An angle sensor must follow a servo's output gear without lost motion. This small piece joins the two.

- It sits in a pocket in the gear's underside: 5.0 mm round with a flat 2.0 mm from the axis, corners of 1.1 mm radius, 2.4 mm deep. Datum: the pocket's inner end, open only to a 3 mm hole.
- The sensor shaft is 3 mm across with two flats, 2.0 mm apart, parallel to the pocket's flat at mid-travel. Its tip, with a 0.3 mm chamfer, ends 0.3 mm from the datum.
- The gear is lowered onto the shaft blind, and the shaft may be turned slightly out of line.
- It swings 98 degrees each way and carries only the sensor's friction.
- Greasy air, -10 to 60 °C; 20,000 a year.

No lost motion means a grip on both sides, and a grip with tolerance needs a part that gives a little. Acetal does, and it slides easily when the shaft goes in. At 20,000 a year it is moulded, fed beside the slot on the open face.

The outside copies the pocket, 0.08 mm larger, so it presses in and its flat keys it. A 0.3 mm chamfer starts the press. The height of 2.3 mm keeps it inside the pocket.

The slot is to grip the flats of 2.0 mm by 0.04 mm, so it must be 1.96 mm wide once it sits in the gear. Moulded at that width, it would miss: squeezing the outside by 0.08 mm closes the slot by about as much, to 1.88 mm, and the shaft would have to force its way into a grip of 0.12 mm, three times what is meant. So the slot is moulded 2.04 mm wide, which the press closes to 1.96 mm. It is closed at both ends, with at least about 1 mm of wall all round between the flare and the outer chamfer, which keeps it from spreading; at the chamfered end about 0.7 mm is left. A 0.4 mm flare at the mouth, against the chamfered tip, turns the shaft into line as the gear comes down. Past the flare, about 1.3 mm of full grip remains.

The model, in build123d:

```python
"""Coupler. Its open face lies at z = 0; its chamfered end, at z = 2.3, meets the pocket's inner end."""

from build123d import *

coupler_d = 5
coupler_flat = 2
coupler_corner_r = 1.1
coupler_h = 2.3
coupler_press = 0.08
slot_grip, slot_flare = 0.04, 0.4  # of the coupler, once it is pressed in, on the flats of the potentiometer's shaft
pot_shaft_d = 3
pot_flats = 2


def top_edges(part):
    return part.faces().filter_by(Plane.XY).sort_by(Axis.Z)[-1].outer_wire().edges()


def flatted(diameter, flat_y, corner_r=0):
    """A circle with a key flat at -flat_y."""
    with BuildSketch() as outline:
        Circle(diameter / 2)
        with Locations((0, -flat_y)):
            Rectangle(diameter, diameter, align=(Align.CENTER, Align.MAX), mode=Mode.SUBTRACT)
        if corner_r:
            fillet(outline.vertices().group_by(Axis.Y)[0], corner_r)
    return outline.sketch


def coupler_outline(oversize=0):
    """Its flat keys the coupler in the output gear."""
    return flatted(coupler_d + oversize, coupler_flat + oversize / 2, coupler_corner_r + oversize / 2)


with BuildPart() as coupler:
    extrude(coupler_outline(coupler_press), amount=coupler_h)
    chamfer(top_edges(coupler), 0.3)
    with BuildSketch():
        Circle(pot_shaft_d / 2 + 0.05)
        # The press closes the slot by about as much as it squeezes the outside
        Rectangle(coupler_d, pot_flats - slot_grip + coupler_press, mode=Mode.INTERSECT)
    extrude(amount=coupler_h, mode=Mode.SUBTRACT)
    # The flared mouth turns the potentiometer's shaft into line
    chamfer(coupler.faces().sort_by(Axis.Z)[0].inner_wires()[0].edges(), slot_flare)

result = coupler.part
```
